Four uprights form the mast of a small slewing crane. This one stands at a rear corner. Heights are from its lower end.

- It stands between a foot plate and a head plate, 1568 mm apart. Each is held by one M5 screw on the upright's axis.
- Two bulkheads and their props meet its front face, each with an M5 screw from behind: at 304, 317, 1372 and 1385 mm.
- Lattice webs meet two of its faces, with M3 screws through the upright. From behind: eight from 66 mm at a pitch of 28, and ten from 356.5 at 105. From the side: four from 80 at 56, and ten from 370.5 at 105.
- Boxes, a hood and a cable chain hang on its outer faces, at heights found during fitting.
- Pull along it: up to 1 kN.
- Site dust; 80 a year.

The fittings on the outer faces have no fixed height, which settles the choice: a stock slotted profile, 20 × 20 mm with 6.2 mm slots. It comes anodised, and needs only sawing to 1568 mm, drilling and tapping.

Its central port is tapped M5, 18 mm deep, at both ends for the plates. Four 5.5 mm cross holes take the screws of the bulkheads and their props.

The web screws pass through 3.4 mm holes. Their 5.7 mm heads go in through the slot's opening and bear on its floor, so nothing stands proud of the face. But a head, 1.65 mm high, leaves only 4.35 mm of the slot's 6 mm depth, too little for a slot nut and its screw. On the outer faces, nuts therefore keep at least 8 mm from the web screws, centre to centre. The two rows cross inside the profile, but their heights are 14 mm apart, so the holes never meet.

Strength is no concern. The section is about 178 mm², and some 148 at a 5.5 mm hole: 1000 / 148 = 7 MPa.

The model, in CadQuery:

```python
"""Rear upright."""

import cadquery as cq

PITCH = {3: 0.5, 4: 0.7, 5: 0.8, 6: 1, 8: 1.25, 10: 1.5, 12: 1.75, 14: 2, 16: 1.5, 20: 1.5}  # coarse, but fine for M16 and M20
CLEAR = {3: 3.4, 4: 4.5, 5: 5.5, 6: 6.6, 8: 9, 10: 11, 12: 13.5, 14: 15.5}
SLOT6 = dict(size=20, opening=6.2, lip=1.6, room=11, side=3.4, deep=6, port=5)  # 20 series profile, M5 port
FOOT_Z = 432
PLATE_T = 12
BULKHEAD_Z = (755, 1823)
HEAD_Z = 2012
MAST_Z = FOOT_Z + PLATE_T
UPRIGHT_L = HEAD_Z - MAST_Z
WEB_CELL = 105
WEB_STAGGER = 7
LOW_WEB = (602, 236, 2, {"side": [28 * k - 92 for k in range(8)], "cross": [56 * k - 78 for k in range(4)]})
HIGH_WEB = (1280, 1000, 9, {kind: [WEB_CELL * (k - 4.5) + j * WEB_STAGGER for k in range(10)] for kind, j in (("side", -1), ("cross", 1))})
CORNER_SCREW_Z = -7


def slotted(series, length):
    """A length of slotted aluminium profile."""
    s = series
    half = s["size"] / 2
    floor = s["room"] / 2 - s["deep"] + s["side"]
    side = [(s["opening"] / 2, half + 1), (s["opening"] / 2, half - s["lip"]), (s["room"] / 2, half - s["lip"]), (s["room"] / 2, half - s["side"]), (floor, half - s["deep"])]
    slot = cq.Workplane("XY").polyline(side + [(-x, y) for x, y in side[::-1]]).close().extrude(length)
    profile = (
        cq.Workplane("XY")
        .rect(s["size"], s["size"])
        .extrude(length)
        .edges("|Z")
        .fillet(1.5)
        .faces(">Z")
        .workplane(origin=(0, 0, length))
        .hole(round(s["port"] - PITCH[s["port"]], 1))
    )
    for turn in (0, 90, 180, 270):
        profile = profile.cut(slot.rotate((0, 0, 0), (0, 0, 1), turn))
    return profile


def web_screw_heights(kind):
    return [mid + z for mid, _, _, rows in (LOW_WEB, HIGH_WEB) for z in rows[kind]]


width = SLOT6["size"]
from_side = cq.Workplane("YZ", origin=(-width / 2, 0, 0))
from_back = cq.Workplane("XZ", origin=(0, width / 2, 0))

upright = slotted(SLOT6, UPRIGHT_L)
for z, depth in ((0, 18), (UPRIGHT_L, -18)):
    upright = (
        upright.copyWorkplane(cq.Workplane("XY", origin=(0, 0, z)))
        .circle(SLOT6["port"] / 2)
        .cutBlind(depth)
    )
upright = (
    upright.copyWorkplane(from_side)
    .pushPoints([(0, z - MAST_Z) for z in web_screw_heights("side")])
    .circle(CLEAR[3] / 2)
    .cutBlind(width)
    .copyWorkplane(from_back)
    .pushPoints([(0, z - MAST_Z) for z in web_screw_heights("cross")])
    .circle(CLEAR[3] / 2)
    .cutBlind(width)
    .copyWorkplane(from_side)
    .pushPoints([(0, z + rise - MAST_Z) for z in BULKHEAD_Z for rise in (PLATE_T / 2, CORNER_SCREW_Z)])
    .circle(CLEAR[5] / 2)
    .cutBlind(width)
)

result = upright
```
